A low driverless vehicle has a floor of 6 mm steel plate between two side walls. Two large castor wells weaken the floor near its front. This piece stiffens the floor just behind them. Heights are from the floor's upper face, widths from the centre line.

- Welded to the floor and to both side walls, whose inner faces are at ±242 mm.
- Lengthwise there is 14 mm between the wells and the milled seats of the lift. At least 6 mm must stay free before the seats.
- Lift parts move over the middle: down to 68 mm high, and out to ±68 mm.
- Beyond ±219 mm a skirt comes down to 86 mm.
- Cable looms pass 90 mm up.
- Load: 2.1 kN upward at the middle, from the front castors under braking.
- Dry indoor use; 200 a year.

The rib works as a beam between the side walls, so height matters more than thickness. It is a flat plate of 6 mm S235, laser-cut and 484 mm long to reach both walls. No bends are needed, and the steel welds readily to the floor.

The ends stand 82 mm high, 4 mm under the skirt. In the middle a notch 140 mm wide brings the rib down to 56 mm, which leaves 12 mm under the moving lift parts and 2 mm beside them. The notch's lower corners have 10 mm radii, since the section changes there.

The middle is the weakest place and also carries the largest moment: 2,100 x 484 / 4 = 254,000 N mm. Over 6 x 56² / 6 = 3,136 mm³ that is 81 MPa, against a yield of 235. At 6 mm thick the rib keeps the 6 mm before the seats, which has room for a fillet weld, and stands 2 mm from the wells' edges.

The model, in build123d:

```python
"""Cross rib. z = 0 is the ground; the floor's upper face, from which the brief's heights run, is at z = 26 (BASE)."""

from build123d import *

CLEARANCE, FLOOR_T = 20, 6
BASE = CLEARANCE + FLOOR_T
BODY_HALF = 245
WALL_T = 3
INNER = BODY_HALF - WALL_T
LID_Z = 152.5
NOTCH_HALF = 70
RIB_T = 6
RIB_TOP = 82
CROSS_RIB_TOP = 108


def block(x, y, z, mode=Mode.ADD):
    """Adds or cuts a box between two x, two y and two z."""
    with Locations((min(x), min(y), min(z))):
        Box(abs(x[1] - x[0]), abs(y[1] - y[0]), abs(z[1] - z[0]), align=Align.MIN, mode=mode)


def plate(width, height, r=0, at=(0, 0), plane=Plane.XY):
    with BuildSketch(plane) as shape:
        with Locations(at):
            RectangleRounded(width, height, r) if r else Rectangle(width, height)
    return shape.sketch


with BuildPart() as rib:
    block((-INNER, INNER), (-RIB_T / 2, RIB_T / 2), (BASE, CROSS_RIB_TOP))
    extrude(plate(2 * NOTCH_HALF, 2 * LID_Z, 10, (0, RIB_TOP + LID_Z), Plane.XZ), RIB_T, both=True, mode=Mode.SUBTRACT)

result = rib.part
```
